- Guides one end of a track idler's axle along a slot while the track is tensioned, on a tracked mulcher.
- Datum: the outer face of the fork leg that carries the axle. The track frame's wall, 4 mm thick, begins 15 mm outside it.
- The wall's slot is 20.4 mm wide and open at the front, so the assembled idler slides in from there. Travel is 40 mm back and 40 mm forward, used only for fitting and tensioning the track.
- An M12 bolt, 18 mm across flats, passes through from outside, through the fork leg and into the axle.
- The part must keep the idler in place sideways as well as up and down.
- Worst load: the 338 kg machine tips onto its two idlers. With a factor of two for shock, that is 1.7 kN on each part.
- Mud, grit and water. 1,200 a year.

The wall has to be held from both sides, yet the idler enters from the open end of the slot. A spool does both. It is turned from C45 bar and zinc plated.

The neck is 20 mm in diameter, which leaves 0.4 mm in the slot. It is 5 mm long for the 4 mm wall, so there is 0.5 mm of play on each side and paint or grit doesn't jam it. At 1.7 kN the pressure on the wall is 1,700 / (20 × 4) = 21 MPa.

Both flanges are 28 mm across, so they lap the slot by 3.8 mm above and below the neck. The inner one is 14.5 mm long and doubles as the spacer from the fork leg. The outer one is a 3 mm rim, on which the bolt head bears. A 13 mm bore clears the M12 bolt, which clamps the whole 22.5 mm length solid, so the spool moves with the fork and never pinches the frame.

The part in build123d (millimetres):

```python
"""Slide bush. A spool, clamped to the fork by the idler's bolt; its neck runs in the frame's slot."""

import math
from build123d import *

CLEAR = {3: 3.4, 4: 4.5, 5: 5.5, 6: 6.6, 8: 9, 10: 11, 12: 13, 16: 17}
FRAME_W = 128
FRAME_T = 4
FORK_W = 90
FORK_PLAY = 0.5
SLIDE_D = 20
SLIDE_RIM = 3


def outline(*corners):
    """A face through corners (x, y) or (x, y, corner radius)."""
    points, runs = [Vector(c[0], c[1]) for c in corners], []
    for k, corner in enumerate(corners):
        here = points[k]
        back, on = (points[k - 1] - here).normalized(), (points[(k + 1) % len(points)] - here).normalized()
        radius, half = corner[2] if len(corner) > 2 else 0, math.radians(back.get_angle(on)) / 2
        reach = radius / math.tan(half)
        crown = here + (back + on).normalized() * (radius / math.sin(half) - radius) if radius else None
        runs.append((here + back * reach, crown, here + on * reach))
    edges = []
    for (start, crown, end), following in zip(runs, runs[1:] + runs[:1]):
        if crown is not None:
            edges.append(Edge.make_three_point_arc(start, crown, end))
        if (following[0] - end).length > 1e-6:
            edges.append(Edge.make_line(end, following[0]))
    face = Face(Wire(edges))
    return face if face.normal_at().Z > 0 else -face


def turn(*profile, mode=Mode.ADD):
    """Revolves a profile of (radius, z) about Z."""
    revolve(Plane.XZ * outline(*profile), Axis.Z, mode=mode)


SLIDE_L = (FRAME_W - FORK_W) / 2 + FORK_PLAY + SLIDE_RIM
SLIDE_GAP = FRAME_T + 2 * FORK_PLAY

bore, neck, shoulder, end = CLEAR[12] / 2, SLIDE_D / 2, SLIDE_L - SLIDE_RIM - SLIDE_GAP, SLIDE_L - SLIDE_RIM
with BuildPart() as part:
    turn((bore, 0), (14, 0), (14, shoulder), (neck, shoulder), (neck, end), (14, end), (14, SLIDE_L - 0.5), (13.5, SLIDE_L), (bore, SLIDE_L))

result = part.part
```
